Water enters a narrow trough above a cooler's side pad and drips out through its floor. This part covers the trough, so that nothing splashes onto the wiring and no dirt falls in.

Datum is the middle of the trough's rim, y pointing into the cabinet. The trough is 284 x 32 mm outside with 5 mm corners, and 280 x 28 mm inside with 3 mm corners. It has two ears with 4.3 mm screw holes at x = ±110, y = 25 mm, each 16 mm wide and reaching to y = 32 mm. The screws come from below, through the ears, into 8.2 mm posts of the top cover. The posts end 2 mm above the rim, and the part is clamped in that gap. The water inlet's centre is 16 mm below the rim.

It carries no load but the clamping. Always wet. Two per cooler, or 60,000 a year.

The trough's own two screws can hold the cover too, so it gets no fasteners of its own. It is a 2 mm plate that fills the gap under the posts and follows the trough's outline, ears included, with 4.3 mm holes for the screws.

A rim 3 mm deep hangs from its underside into the trough. It has 0.15 mm of play on each long side, so the cover finds its place before the screws go in, and splashes meet a wall ahead of the joint. At the ends that would be too little: 0.3 mm in all is 0.11% of the 280 mm length, and two polypropylene mouldings can differ by more than that in shrinkage, so some covers would jam. The rim and its hollow are therefore each 1 mm shorter, 278.7 and 275 mm long, which leaves 0.65 mm at each end. If the cover lies against one end, the screws' points slide it back as they enter its holes. The rim ends well above the inlet. It is a little under 2 mm thick and hollow inside, which keeps the wall even and the long plate flatter as it cools.

Polypropylene takes constant wetting. The shape has no undercut, so a two-plate injection mould with a sprue in the middle makes it.

CAD program (OpenSCAD, mm):

```openscad
// Side trough lid.

$fn = 96;

DRAFT = 1;
PLAY = 0.3;
END_PLAY = 1;  // added to the rim's play lengthwise: long mouldings shrink unevenly
CLEAR = 4.3;
SIDE_OPENING = 284;
TROUGH_W = 32;
TROUGH_EAR = 25;
TROUGH_WALL = 2;
EPS = 0.01;

// A rectangle at height start, drawn in by the draft on its way to height end.
// It reaches EPS back beyond start, along the same slope.
module block(length, width, start, end, radius, draft = DRAFT) {
    height = abs(end - start);
    translate([0, 0, start])
        rotate([end < start ? 180 : 0, 0, 0])
            hull()
                for (x = [-1, 1], y = [-1, 1])
                    translate([x * (length / 2 - radius), y * (width / 2 - radius), -EPS])
                        cylinder(
                            h = height + EPS,
                            r1 = radius + EPS * tan(draft),
                            r2 = radius - height * tan(draft)
                        );
}

module rounded_rect(length, width, radius) {
    offset(r = radius)
        square([length - 2 * radius, width - 2 * radius], center = true);
}

function trough_screws(opening) =
    [for (s = [-1, 1]) [s * (opening / 2 - 32), TROUGH_EAR]];

module trough_rim(opening) {
    linear_extrude(TROUGH_WALL)
        difference() {
            union() {
                rounded_rect(opening, TROUGH_W, 5);
                // ears
                for (p = trough_screws(opening))
                    translate([p.x, p.y - 6])
                        rounded_rect(16, 26, 6);
            }
            for (p = trough_screws(opening))
                translate(p)
                    circle(d = CLEAR);
        }
}

module lid(opening) {
    difference() {
        union() {
            trough_rim(opening);
            block(
                opening - 2 * TROUGH_WALL - PLAY - END_PLAY,
                TROUGH_W - 2 * TROUGH_WALL - PLAY,
                0, -3, 3
            );
        }
        block(
            opening - 4 * TROUGH_WALL - END_PLAY,
            TROUGH_W - 4 * TROUGH_WALL,
            -3, 0, 1
        );
    }
}

lid(SIDE_OPENING);
```
